- This part closes the lower tube of a wearable seat's leg and passes the sitter's weight to a rubber foot.
- Datum: the tube's lower end face.
- Tube: 30 mm outside, bore 25.8 mm, narrowing upward by 0.25° a side. A 3.5 × 8 mm countersunk screw enters from the front, 11 mm above the datum.
- Collar: a ring with a 23.3 mm bore, from 3 to 23.6 mm below the datum, must turn all round without carrying load. The tip of its radial 3.5 mm screw, 9.6 mm from the axis, holds it in height, 12 mm below the datum.
- Foot: its top is 24 mm below the datum and its sole 46 mm. A 4 mm drain hole runs down through it. It has to stay on when pulled from mud, and keep its toe forward.
- Load at the sole: 736 N, up to 24° off the tube's axis; double in a drop.
- Water must drain.
- 40,000 a year.

Three neighbours share one axis, so the plug is a stepped hollow column moulded in PA6-GF30.

Its upper spigot fills the tube's bore for 30 mm, and the screw enters a boss inside it. A flange 30 mm across and 2.8 mm thick bears on the tube's end, so the sitter's weight doesn't go through the screw.

Below it, a 23 mm journal carries the collar. A groove 4.2 mm wide takes the collar screw's tip and lets it run all round. The groove leaves the weakest section, 18.2 mm outside and 12 mm inside. The side force of 299 N acts 36 mm below the groove's upper corner: 10.8 N m on 480 mm³ gives 22.5 MPa, and the axial load adds 4.6 on the pressed side. A drop doubles this to 54 MPa. On the stretched side the axial load takes 4.6 off instead, which leaves 36 MPa in a drop. The groove's corners are rounded to 0.55 mm and raise that about 2.5 times, to 90 MPa. Damp PA6-GF30 bears about 110, so the groove holds.

The lower spigot is 20 mm across and 12 long. A barb holds the foot and a key keeps its toe forward. Cores from both ends meet, so water runs straight through.

The model, in build123d:

```python
"""Foot plug. Screwed into the inner tube's end, it takes the load straight to the foot and keeps the foot's toe forward. The collar turns on it unloaded.

z runs up the tube's axis from the height of the knee, so the datum, the tube's lower end face, lies at z = -348. The front is toward -y."""

from math import radians, tan
from build123d import *

DRAFT = 0.5
CORE_DRAFT = 0.25  # long polished cores
PLAY = 0.3  # on the diameter of running fits
LEAD_IN = 0.5
SUNK_SCREW = (3.5, 8)
INNER_D = 30
INNER_END = -348
INNER_WALL = 2.1
COLLAR_END = -372
SCREW_BOSS_W = 7
PILOT_DRILL = 2.9
PLUG_L, PLUG_WALL, PLUG_FLANGE, PLUG_SCREW_Z, PLUG_BOSS_R = 30, 1.8, 2.8, -337, 8  # the foot plug's spigot in the inner tube
JOURNAL_D = 23
JOURNAL_GROOVE = (18.2, 4.2)
JOURNAL_BORE = 12
SPIGOT_D, SPIGOT_L, SPIGOT_WALL, SPIGOT_BARB, SPIGOT_KEY = 20, 12, 3.2, (0.6, 4), (4, 1.5, 6)
LINK_PIVOT = (6, -360)


def slope(angle):
    return tan(radians(angle))


DOWN = (Align.CENTER, Align.CENTER, Align.MAX)
SIDES = (-1, 1)


def outline(plane, *corners):
    """A polygon on a plane."""
    with BuildSketch(plane) as sketch:
        with BuildLine():
            Polyline(*corners, close=True)
        make_face()
    return sketch.sketch


def from_rear(y, z=0, x=0):
    """The plane at y, looking forward; its own y is up."""
    return Plane((x, y, z), x_dir=(1, 0, 0), z_dir=(0, -1, 0))


def plug_screw_place():
    """The head of the foot plug's screw, just under the inner tube's front; z points out."""
    return Location(from_rear(PLAY + 0.1 - INNER_D / 2, PLUG_SCREW_Z))


def spigot(grip=0, beyond=0):
    """The barbed and keyed spigot that hangs from z = 0; or, so much thinner and longer, the foot's hole for it."""
    r, (rise, long) = SPIGOT_D / 2 - grip, SPIGOT_BARB
    side = [(r, 0), (r, long + rise / 2 - SPIGOT_L), (r + rise, long - SPIGOT_L), (r - LEAD_IN, -SPIGOT_L)]
    if beyond:
        side.append((r - LEAD_IN, -SPIGOT_L - beyond))
    with BuildPart() as part:
        revolve(outline(Plane.XZ, (0, 0), *side, (0, side[-1][1])), Axis.Z)
        wide, proud, deep = SPIGOT_KEY
        extrude(outline(Plane.YZ, (0, 0), (r + proud, 0), (r + proud, proud - deep), (r - LEAD_IN, -deep - LEAD_IN), (0, -deep)), amount=(wide - grip) / 2, both=True)
    return part.part


def plug_bore(end):
    """The hollow of the foot plug, from the middle of its groove to its upper (1) or lower (-1) end."""
    middle, r, groove = LINK_PIVOT[1], JOURNAL_BORE / 2, JOURNAL_GROOVE[1] / 2
    floor, top, room = INNER_END + PLUG_WALL / 2, INNER_END + PLUG_L, INNER_D / 2 - INNER_WALL - PLUG_WALL
    upper = [(r + PLAY / 3, middle + groove), (PLUG_BOSS_R - PLAY, INNER_END - PLUG_FLANGE), (PLUG_BOSS_R - PLAY / 2, floor), (room - PLAY, floor), (room, top)]
    lower = [(SPIGOT_D / 2 - SPIGOT_WALL - PLAY / 2, middle - 2 * groove), (SPIGOT_D / 2 - SPIGOT_WALL, COLLAR_END - SPIGOT_L)]
    side = upper if end > 0 else lower
    with BuildPart() as bore:
        revolve(outline(Plane.XZ, (0, middle), (r, middle), *side, (0, side[-1][1])), Axis.Z)
        with BuildSketch(Plane.XY.offset(top)):  # a boss for the screw
            with Locations((0, -PLUG_BOSS_R - PLAY / 2)):
                Rectangle(SCREW_BOSS_W, room, align=(Align.CENTER, Align.MAX))
        extrude(amount=floor - top, taper=-DRAFT / 2, mode=Mode.SUBTRACT)
    return bore.part


middle, (neck, wide), r = LINK_PIVOT[1], JOURNAL_GROOVE, JOURNAL_D / 2
fit, top, under = INNER_D / 2 - INNER_WALL - PLAY / 2, INNER_END + PLUG_L, INNER_END - PLUG_FLANGE
tip = fit - PLUG_L * slope(CORE_DRAFT)
side = [(tip - LEAD_IN, top), (tip, top - LEAD_IN), (fit, INNER_END), (INNER_D / 2, INNER_END), (INNER_D / 2, under), (r, under)]
side += [(r, middle + wide / 2), (neck / 2, middle + wide / 2 - 0.1), (neck / 2, middle - wide / 2 + 0.1), (r, middle - wide / 2), (r, COLLAR_END + LEAD_IN), (r - LEAD_IN, COLLAR_END)]
with BuildPart() as plug:
    with BuildSketch(Plane.XZ) as profile:
        Polygon((0, COLLAR_END), *side[::-1], (0, top), align=None)
        fillet([v for v in profile.vertices() if abs(v.X - neck / 2) < 1e-6], PLAY + LEAD_IN / 2)
    revolve(axis=Axis.Z)
    with Locations((0, 0, COLLAR_END)):
        add(spigot())
    add([plug_bore(end) for end in SIDES], mode=Mode.SUBTRACT)
    with Locations(plug_screw_place()):
        Cylinder(PILOT_DRILL / 2, SUNK_SCREW[1], align=DOWN, mode=Mode.SUBTRACT)

result = plug.part
```
